- Backs a stuck-on key film and carries the display and key board of a rack controller.
- Datum: the front's middle, x right, z up; depths from this part's front face.
- It clamps a 213 x 132 mm front plate to the case: M4 threads at (±86, 38), 3.4 mm holes at (±87, -40). Rack screws with 7 mm heads, on 198 x 122.5 mm, stay reachable.
- Key board, 12 mm deep: M3 screws at (-43, -14), (5, -14), (-62, -40), (37, -40), (73, -25), (73, 38).
- Display board, 10 mm deep: M3 screws at x = -73.5 and 34.5, z = 10.5 and 39.5. Its 88 x 22 mm lens, at (-19.5, 25), sits in this part.
- Key stems, 7 mm: x = -55, -31, -7, 17; z = -4.5, -23.
- 3 mm lamps: x = 41; z = 30, 0.5, -8, -16.5, -25.
- Slide knob, sweeping 8 x 4 mm: (-43, -40.5). Trimmer: (7, -41.5). D-sub 9, 30.8 x 12.8 mm: (61, -40).
- Key force 2 to 4 N.
- 1,500 yearly.

Everything on the keypad is located by this one plate, so keys, lamps and display line up with their openings. It is laser-cut flat from 1.2 mm galvanised steel. The film covers its face, so it needs no paint.

- **Fixings:** 4.2 mm holes take ten pressed-in standoffs, and 3 mm holes take two pressed-in studs. Their heads lie under the film, so the two M4 screws are the only fixings on the wiped surface.
- **Key support:** two of the standoffs stand between the key rows, so every key is within 15.3 mm of one and the board hardly gives under a finger.
- **Openings:** 10 mm holes leave 1.5 mm round each key stem. The lens has 0.3 mm all round, and the knob's slot is 10 x 5 mm.
- **Outline:** 208 x 129 mm leaves a narrow border of the front plate in view. Corner notches of 12 mm keep the rack screws free, with 3.5 mm beside their heads.

CAD program (FreeCAD, mm):

```python
"""Keypad plate.

Drawn flat: x right, y up, z out of the front. The origin is on the back face,
67 mm below the front's middle, so y is the brief's z + 67; the front face is at z = T.
"""

import FreeCAD as App
import Part
from FreeCAD import Vector

T = 1.2
CLEAR3 = 3.4
CLEAR4 = 4.5
POST = 4.2
PLATE_Z = 67
KEYPAD_W, KEYPAD_H, NOTCH = 208, 129, 12
FACE_SCREWS = [(-86, 105), (86, 105)]
FACE_STUDS = [(-87, 27), (87, 27)]
KEYS = [(-55 + 24 * i, z) for z in (62.5, 44) for i in range(4)]
LAMPS = [(41, z) for z in (97, *(67.5 - 8.5 * i for i in range(4)))]
DISPLAY = (-19.5, 92)
LENS = (88, 22)
DISPLAY_POSTS = [(DISPLAY[0] + x, DISPLAY[1] + z) for x in (-54, 54) for z in (-14.5, 14.5)]  # 20 x 2 module
MODE = (-43, 26.5)
MODE_SLOT = (10, 5)
CONTRAST = (7, 25.5)
SERIAL = (61, 27)
SERIAL_WINDOW = (34, 15)
PANEL_POSTS = [(-43, 53), (5, 53), (-62, 27), (37, 27), (73, 42), (73, 105)]


def holes(places, d):
    return [Part.makeCylinder(d / 2, 3 * T, Vector(x, y, -T)) for x, y in places]


def window(at, size, radius):
    w, h = size
    box = Part.makeBox(w, h, 3 * T, Vector(at[0] - w / 2, at[1] - h / 2, -T))
    corners = [e for e in box.Edges if e.BoundBox.ZLength > T]
    return box.makeFillet(radius, corners)


def keypad_plate(display):
    plate = Part.makeBox(KEYPAD_W, KEYPAD_H, T, Vector(-KEYPAD_W / 2, PLATE_Z - KEYPAD_H / 2, 0))
    cuts = [
        window((x, PLATE_Z + y), (2 * NOTCH, 2 * NOTCH), 4)
        for x in (-KEYPAD_W / 2, KEYPAD_W / 2)
        for y in (-KEYPAD_H / 2, KEYPAD_H / 2)
    ]
    for at, size in ((DISPLAY, display), (MODE, MODE_SLOT), (SERIAL, SERIAL_WINDOW)):
        cuts.append(window(at, size, 1))
    cuts += holes(FACE_SCREWS, CLEAR4)
    cuts += holes(LAMPS + [CONTRAST], CLEAR3)
    cuts += holes(KEYS, 10)
    cuts += holes(PANEL_POSTS + DISPLAY_POSTS, POST)
    cuts += holes(FACE_STUDS, 3)
    return plate.cut(cuts)


result = keypad_plate((LENS[0] + 0.6, LENS[1] + 0.6))
Part.show(result)
```
